Members lift this 7 N indoor robot by the turret on its lid, yet the lid must come off without tools. From the centre of the body ring's top face, x rearward, the 4.2 mm thick ring measures 148 × 98.4 mm outside and has an opening of 124 × 71.4 mm. The turret's base, 32 × 46 mm, sits at x = 10, z = 24.3, falling 9.7° rearward, with two 2.5 mm screws 25 mm apart. A battery of 60 × 30 × 15 mm hangs inside on two 2.5 mm ties, its top at z = 18.5. A spring catch, 12 mm wide and reaching up to z = 11.5, grips the ring at the rear; its foot lies against x = 54, with two 2 mm screws at y = ±3, z = −3.7. Places are also needed for an M10 push switch, a 3 mm lamp behind a front window, and two leads with plugs of 2.6 × 7.8 mm. Yearly need: 20.

The lid hooks in at the front and snaps in at the rear. An 18 mm wide toe reaches 1.6 mm under the ring's front band. Lifting puts about 3.5 N on it, which bends its 2.4 mm thick leg with some 0.5 MPa, little enough for a print loaded across its layers. Four side lugs and two rear stops reach 3 mm into the opening with 0.2 mm of play and keep the lid from sliding.

It is PLA, printed upright in fine layers, with supports inside, under the rim and under the visor's arms, which jut out 5 mm and more. The top is 2 mm thick and the folded sides are 2.4 mm, measured horizontally. Between x = −8 and 28 the top is flat, so the turret's base seats fully. Two saddles carry the battery, each with a slot for its tie.

The catch stands in a notch 12.6 mm wide, open to a finger. The T-shaped visor has a recess 1.6 mm deep for the window and a room behind it that the lamp shines into. A 4 × 9 mm hole passes the plugs one at a time.

The model, in build123d:

```python
"""Lid."""

import functools
from math import radians, tan
from build123d import *

PLAY = 0.2  # a side, between prints that plug together
CLEAR_2, CLEAR_25 = 2.2, 2.8
TIE_W = 2.5
TIE_T = 1
RING_OUTLINE = [(74, 15.5), (68.3, 23.7), (31.9, 49.2)]  # a quarter
RING_OPENING = [(62, 12), (28, 35.7)]
RING_T = 4.2
LID_FOOT = [(-67.4, 14.1), (-62.7, 20.6), (-27, 45.5), (27, 45.5), (62.7, 20.6), (67.4, 14.1)]
LID_CROWN = [(-57.7, 10.7), (-53.5, 16.9), (-25, 33.3), (28, 33.3), (58, 9.5)]
LID_WALL, LID_SIDE = 2, 2.4
LID_LAND = 0.4  # taken off the foot's knife edge
DECK_Z, DECK_SLOPE = 26, 9.7  # the flat of the top: its height at x = 0, and its fall to the rear
DECK_FROM, DECK_TO, BROW_R, TAIL_R = -8, 28, 500, 215
VISOR_X, VISOR_Z, VISOR_W, VISOR_H, VISOR_DEPTH = -66.5, 24.5, 43.5, 8, 28
VISOR_STEM_W, VISOR_STEM_LOW, VISOR_RIM, WINDOW_T = 9, 8.5, 1.2, 1.6
WINDOW_LEDGE, LIGHT_ROOM, LAMP_X = 0.8, 2, -59.3  # the lamp shines into a room behind the window
LAMP_D = 3
LAMP_H = 5.2
LAMP_FLANGE = (3.8, 1)
NOTCH_X, NOTCH_W = 57, 12.6
CATCH_TOP = 11.5
CATCH_SEAT = 54
CATCH_SCREW_Y = 3
HOOK_Z, HOOK_LOW = -RING_T - 2 * PLAY, -7.4  # where the toe bears under the ring, and where toe and catch end
TOE_W = 18
TOE_T = 2.4
TOE_GRIP = 1.6
LOCATORS, LOCATOR_W, LOCATOR_LOW = (-20, 20), 6, -3  # lugs that keep the lid from sliding and slewing
WIRE_HOLE, WIRE_HOLE_SIZE = (33, -15), (4, 9)
SWITCH_AT, SWITCH_SLOPE, SWITCH_PANEL = (44.5, -5), 14.2, 2.6
SADDLES, SADDLE_SIZE, SADDLE_LOW, SADDLE_BRIDGE = (-36, -6), (7, 26), 18.5, 1.6  # the battery's seat
RIB_T, RIB_LOW = 2, 23.5
TURRET_X = 10
TURRET_SCREW_Y = 12.5
SWITCH_D = 10
BEZEL_D = 13
NUT_FLATS = 13
UP_FROM = (Align.CENTER, Align.CENTER, Align.MIN)
DOWN_FROM = (Align.CENTER, Align.CENTER, Align.MAX)


def side_plane(y):
    """The plane at y in which side views are drawn; it is extruded toward -y."""
    return Plane.XZ.offset(-y)


def lid_height(x):
    sag = min(x - DECK_FROM, 0) ** 2 / (2 * BROW_R) + max(x - DECK_TO, 0) ** 2 / (2 * TAIL_R)
    return DECK_Z - x * tan(radians(DECK_SLOPE)) - sag


DECK = Pos(TURRET_X, 0, lid_height(TURRET_X)) * Rot(0, DECK_SLOPE, 0)
SWITCH_SEAT = Pos(*SWITCH_AT, lid_height(SWITCH_AT[0]) - 0.1) * Rot(0, SWITCH_SLOPE, 0)
LAMP = Location((LAMP_X, 0, VISOR_Z), (0, -90, 0))
CATCH_SCREWS = [Location((CATCH_SEAT - LID_WALL, s * CATCH_SCREW_Y, HOOK_LOW / 2), (0, -90, 0)) for s in (-1, 1)]


def both_sides(half):
    return [*half, *((x, -y) for x, y in reversed(half))]


def inset(points, by):
    """The corners of a convex outline round the origin, with every edge moved inward."""
    moved = []
    for before, corner, after in zip([points[-1], *points], points, [*points[1:], points[0]]):
        normals = [Vector(a[1] - b[1], b[0] - a[0]).normalized() for a, b in ((before, corner), (corner, after))]
        m, n = (v if v.dot(Vector(corner)) < 0 else -v for v in normals)
        spot = Vector(corner) + (m + n) * (by / (1 + m.dot(n)))
        moved.append((spot.X, spot.Y))
    return moved


def outline(points, plane=Plane.XY):
    with BuildSketch(plane) as shape:
        Polygon(*points, align=None)
    return shape.sketch


def lid_body(side=0.0, top=0.0):
    """Folded facets between the foot and the crown, under a gently arched top; with side and top, the room inside."""
    foot = [Vector(x, y, 0) for x, y in inset(both_sides(LID_FOOT), side)[: len(LID_FOOT)]]
    crown = [Vector(x, y, lid_height(x) + 0.6) for x, y in inset(both_sides(LID_CROWN), side)[: len(LID_CROWN)]]
    (f1, f2, f3, f4, f5, f6), (c1, c2, c3, c4, c5) = foot, crown
    across = lambda p: Vector(p.X, -p.Y, p.Z)
    flank = [(f1, f2, c1), (f2, c2, c1), (f2, c3, c2), (f2, f3, c3), (f3, c4, c3), (f3, f4, c4), (f4, c5, c4), (f4, f5, c5), (f5, f6, c5)]
    spine = [f1, *crown, f6]
    facets = [*flank, *([across(p) for p in facet] for facet in flank), [*foot, *map(across, reversed(foot))]]
    facets += [(a, b, across(b), across(a)) for a, b in zip(spine, spine[1:])]
    end = LID_FOOT[-1][0] + 1
    at = lambda x: (x, lid_height(x) - top)
    with BuildPart() as body:
        add(Solid(Shell([Face(Wire.make_polygon(facet)) for facet in facets])).fix())
        with BuildSketch(side_plane(0)):
            with BuildLine():
                ThreePointArc(at(-end), at((DECK_FROM - end) / 2), at(DECK_FROM))
                Line(at(DECK_FROM), at(DECK_TO))
                ThreePointArc(at(DECK_TO), at((DECK_TO + end) / 2), at(end))
                Polyline(at(end), (end, -1), (-end, -1), at(-end))
            make_face()
        extrude(amount=end, both=True, mode=Mode.INTERSECT)
    return body.part


def visor_outline(rim=0.0):
    with BuildSketch(Plane.YZ.offset(VISOR_X)) as shape:
        with Locations((0, VISOR_Z)):
            SlotOverall(VISOR_W - 2 * rim, VISOR_H - 2 * rim)
        with Locations((0, (VISOR_Z + VISOR_STEM_LOW + rim) / 2)):
            RectangleRounded(VISOR_STEM_W - 2 * rim, VISOR_Z - VISOR_STEM_LOW - rim, VISOR_STEM_W / 2 - rim - 0.5)
    return shape.sketch


@functools.cache
def lid_fittings():
    """What stands inside the lid: the notch's walls, the roots of toe and locators, the battery's saddles, the switch's pad."""
    opening_x, opening_y = RING_OPENING[0][0] - PLAY, RING_OPENING[1][1] - PLAY
    with BuildPart() as inside:
        with Locations((CATCH_SEAT - LID_WALL, 0, 0)):
            Box(20, NOTCH_W + 2 * LID_WALL, DECK_Z, align=(Align.MIN, Align.CENTER, Align.MIN))
        with Locations((TOE_T - opening_x, 0, 0)):
            Box(10, TOE_W, 6, align=(Align.MAX, Align.CENTER, Align.MIN))
        with Locations(*[(x, s * (opening_y - TOE_T + 7), 0) for x in LOCATORS for s in (-1, 1)]):
            Box(LOCATOR_W, 14, DECK_Z, align=UP_FROM)
        with Locations(*[(x, 0, SADDLE_LOW) for x in SADDLES]):
            Box(*SADDLE_SIZE, SADDLE_LOW, align=UP_FROM)
        with Locations((SADDLES[0], 0, RIB_LOW)):  # a rib stiffens the brow
            Box(RIB_T, 2 * opening_y, RIB_LOW, align=UP_FROM)
        with Locations(*[(x, 0, SADDLE_LOW + SADDLE_BRIDGE) for x in SADDLES]):
            Box(TIE_W + 0.7, SADDLE_SIZE[1], TIE_T + 0.6, align=UP_FROM, mode=Mode.SUBTRACT)
        with Locations(SWITCH_SEAT):
            Cylinder(NUT_FLATS / 2 + 1.5, SWITCH_PANEL, align=DOWN_FROM)
        add(lid_body(LID_SIDE / 2, LID_WALL / 2), mode=Mode.INTERSECT)
    return inside.part


opening_x, opening_y = RING_OPENING[0][0] - PLAY, RING_OPENING[1][1] - PLAY
with BuildPart() as lid:
    add(lid_body())
    extrude(outline(inset(both_sides(LID_FOOT), LID_LAND)), amount=2 * DECK_Z, mode=Mode.INTERSECT)
    extrude(visor_outline(), amount=VISOR_DEPTH)
    extrude(visor_outline(VISOR_RIM), amount=WINDOW_T, mode=Mode.SUBTRACT)
    extrude(visor_outline(VISOR_RIM + WINDOW_LEDGE), amount=WINDOW_T + LIGHT_ROOM, mode=Mode.SUBTRACT)
    with Locations(LAMP * Pos(0, 0, LAMP_FLANGE[1])):
        Cylinder(LAMP_D / 2 + PLAY / 2, LAMP_H - LAMP_FLANGE[1], align=UP_FROM, mode=Mode.SUBTRACT)
        Cylinder(LAMP_FLANGE[0] / 2 + PLAY, 2 * LAMP_H, align=DOWN_FROM, mode=Mode.SUBTRACT)
    add(lid_body(LID_SIDE, LID_WALL), mode=Mode.SUBTRACT)
    add(lid_fittings())
    with BuildSketch(side_plane(0)):  # the notch, undercut for the catch
        roof, end = CATCH_TOP + 0.5, RING_OUTLINE[0][0]
        Polygon((CATCH_SEAT, 0), (end, 0), (end, DECK_Z), (NOTCH_X, DECK_Z), (NOTCH_X, roof), (CATCH_SEAT, roof), align=None)
    extrude(amount=NOTCH_W / 2, both=True, mode=Mode.SUBTRACT)
    with Locations((CATCH_SEAT, 0, 0)):
        Box(LID_WALL, NOTCH_W + 2 * LID_WALL, -HOOK_LOW, align=(Align.MAX, Align.CENTER, Align.MAX))
    for s in (-1, 1):  # the notch's walls reach down in front of the ring's rear band, as stops
        with BuildSketch(side_plane(s * (NOTCH_W + LID_WALL) / 2)):
            Polygon((CATCH_SEAT, 0), (CATCH_SEAT, LOCATOR_LOW), (opening_x - 0.8, LOCATOR_LOW), (opening_x, LOCATOR_LOW + 1), (opening_x, 0), align=None)
        extrude(amount=LID_WALL / 2, both=True)
    with Locations(*CATCH_SCREWS):
        Cylinder(CLEAR_2 / 2, 3 * LID_WALL, mode=Mode.SUBTRACT)
    with BuildSketch(side_plane(0)):  # the toe
        x, toe = -opening_x, -opening_x - PLAY - TOE_GRIP
        Polygon((x, 0), (x, HOOK_Z), (toe, HOOK_Z - PLAY), (toe, HOOK_LOW), (x + TOE_T, HOOK_LOW), (x + TOE_T, 0), align=None)
    extrude(amount=TOE_W / 2, both=True)
    with BuildSketch(*[Plane.YZ.offset(x) for x in LOCATORS]):
        for s in (-1, 1):
            corners = [(0, 0), (0, LOCATOR_LOW + 1), (-0.8, LOCATOR_LOW), (-TOE_T, LOCATOR_LOW), (-TOE_T, 0)]
            Polygon(*[(s * (opening_y + y), z) for y, z in corners], align=None)
    extrude(amount=LOCATOR_W / 2, both=True)
    with BuildSketch(Plane.XY.offset(lid_height(WIRE_HOLE[0]))):  # passes the plugs of the turret's two leads
        with Locations(WIRE_HOLE):
            RectangleRounded(*WIRE_HOLE_SIZE, 1.5)
    extrude(amount=2 * LID_WALL, both=True, mode=Mode.SUBTRACT)
    with Locations(SWITCH_SEAT):
        Cylinder(SWITCH_D / 2 + PLAY, 4 * SWITCH_PANEL, mode=Mode.SUBTRACT)
        Cylinder(BEZEL_D / 2 + PLAY, 2, align=UP_FROM, mode=Mode.SUBTRACT)
    with Locations(*[DECK * Pos(0, s * TURRET_SCREW_Y, 0) for s in (-1, 1)]):
        Cylinder(CLEAR_25 / 2, 4 * LID_WALL, mode=Mode.SUBTRACT)

result = lid.part
```
